A toy robot's horns stand on a bent brow made of short axles. One piece sits at each bend and joins two axles at 135°.

- Both axles are crosses, 4.8 mm across with 1.8 mm webs. Their centre lines meet at the bend, and their ends stop 4.1 mm from that point. One web of each lies in the plane of the bend.
- The next pieces on the axles begin 12.1 mm from the same point.
- Each axle must be held against turning and pulling out, and go in by hand with no more than 25 N.
- The kit's rule for corner pieces: a 4.8 mm pin must fit through the bend, square to its plane, from either side, with its 5.8 mm collar sunk 0.8 mm.
- The front shows; the back is hidden.
- Left and right should be the same piece. 200,000 a year.

A round boss carries the pin hole, and two octagonal arms, 7 mm across flats, leave it at 67.5° either side of the middle. Being symmetrical, the piece serves both horns. The arms end 11.9 mm from the centre, just short of the next pieces.

The sockets are the hard part to mould. Cores drawn along the arms would need two slides at 135°. I use slides square to each other and let them form only the outer 3 mm of each socket. This is a closed ring that keeps the axle in, flared toward its slide. Where the flare would leave a thin wall, a notch opens it instead.

Behind the ring the socket is a channel open to the hidden back, so the mould's own halves form it. The arms' fronts stay closed. The material is ABS.

The model, in CadQuery:

```python
"""Brow connector."""

import math
import cadquery as cq

GRID = 8.0
BEAM_W = 7.4
BEAM_T = 7.8
HOLE_D, SEAT_D, SEAT_H = 4.9, 5.9, 0.8  # pin hole and its counterbore; the standard's is 6.2 and leaves a thinner wall
LAND, FLARE = 5.4, 0.04  # the straight middle of a hole, which grips, and how much its ends widen for draft
CROSS_D = 4.78
CROSS_WEB = 1.83
END_PLAY = 0.1  # what a piece falls short of its grid cell
DRAFT = 0.7
ARM_L = 11.9
ARM_AF = 7.0
HEM_ANGLE, BROW_ANGLE, MASK_ANGLE = 112.5, 135, 157.5
ARM_SLIDES = {HEM_ANGLE: 45, BROW_ANGLE: 45, MASK_ANGLE: 90}  # from the middle of the bend: the shop's slides draw only square to each other, not along the arms
ARM_RING, ARM_FLARE = 3.0, 0.7  # so a socket is a closed ring at its mouth, flared toward the slide


def polar(radius, degrees):
    return radius * math.cos(math.radians(degrees)), radius * math.sin(math.radians(degrees))


def turned(profile):
    """A body of revolution from (radius, place along the axis) corners."""
    return cq.Workplane("XZ").polyline(profile).close().revolve(360, (0, 0), (0, 1))


def cross(across, web, stretch=0):
    outline = cq.Sketch().rect(across + 1 + stretch, web).rect(web + stretch, across + 1)
    if stretch:
        outline = outline.slot(stretch, across, mode="i")
    else:
        outline = outline.circle(across / 2, mode="i")
    return outline.clean()


def pin_hole():
    """Along z through one grid cell, counterbored at both ends."""
    r, seat, end = HOLE_D / 2, BEAM_T / 2 - SEAT_H, GRID / 2 + END_PLAY
    half = [(r, LAND / 2), (r + FLARE / 2, seat), (SEAT_D / 2, seat), (SEAT_D / 2 + FLARE, end), (0, end)]
    return turned([(x, -z) for x, z in half[::-1]] + half)


def connector(*angles):
    """A pin hole along z, and an arm at each angle."""
    r, h = BEAM_W / 2, BEAM_T / 2
    r_end = r - h * math.tan(math.radians(DRAFT))
    part = turned([(0, -h), (r_end, -h), (r, 0), (r_end, h), (0, h)])
    corner = ARM_AF / 2 / math.cos(math.radians(22.5))
    arm = (
        cq.Workplane("YZ", origin=(0.5, 0, 0))
        .polyline([polar(corner, 22.5 + 45 * i) for i in range(8)])
        .close()
        .extrude(ARM_L - 0.5)
    )
    for angle in angles:
        part = part.union(arm.rotate((0, 0, 0), (0, 0, 1), angle))
    return part.cut(pin_hole())


def arm_channel():
    """The inner end of a socket along x, open toward -z."""
    r, h, end, lean = CROSS_D / 2, GRID / 2, ARM_L - ARM_RING, GRID * math.tan(math.radians(DRAFT))
    outline = (
        cross(CROSS_D, CROSS_WEB)
        .polygon([(-r, 0), (-r - lean / 2, -h), (r + lean / 2, -h), (r, 0), (-r, 0)])
        .clean()
    )
    side = (
        cq.Workplane("XZ")
        .polyline([(h - lean, -h), (end + lean, -h), (end, h), (h, h)])
        .close()
        .extrude(GRID, both=True)
    )
    return cq.Workplane("YZ").placeSketch(outline).extrude(ARM_L).intersect(side)


def arm_mouth(angle):
    """The outer end of that socket, in a connector of that angle."""
    lean = ARM_SLIDES[angle] - angle / 2
    flare, way = ARM_RING * math.tan(math.radians(abs(lean) + DRAFT)), math.copysign(1, lean)
    sections = [
        cross(CROSS_D, CROSS_WEB, stretch).moved(cq.Location((way * stretch / 2, 0, x)))
        for x, stretch in ((ARM_L - ARM_RING, END_PLAY / 2), (ARM_L, END_PLAY / 2 + flare))
    ]
    mouth = cq.Workplane("YZ").placeSketch(*sections).loft(ruled=True)
    if flare > ARM_FLARE:  # a notch where it would leave a thin wall
        length = ARM_RING * (1 - ARM_FLARE / flare)
        notch = cq.Workplane(origin=(ARM_L - length / 2, way * GRID / 2, 0)).box(length, GRID / 2, CROSS_WEB)
        mouth = mouth.union(notch)
    return mouth


angle = BROW_ANGLE

sockets = (
    arm_channel()
    .union(arm_mouth(angle))
    .rotate((0, 0, 0), (0, 0, 1), angle / 2)
    .mirror("XZ", union=True)
)

result = connector(angle / 2, -angle / 2).cut(sockets)
```
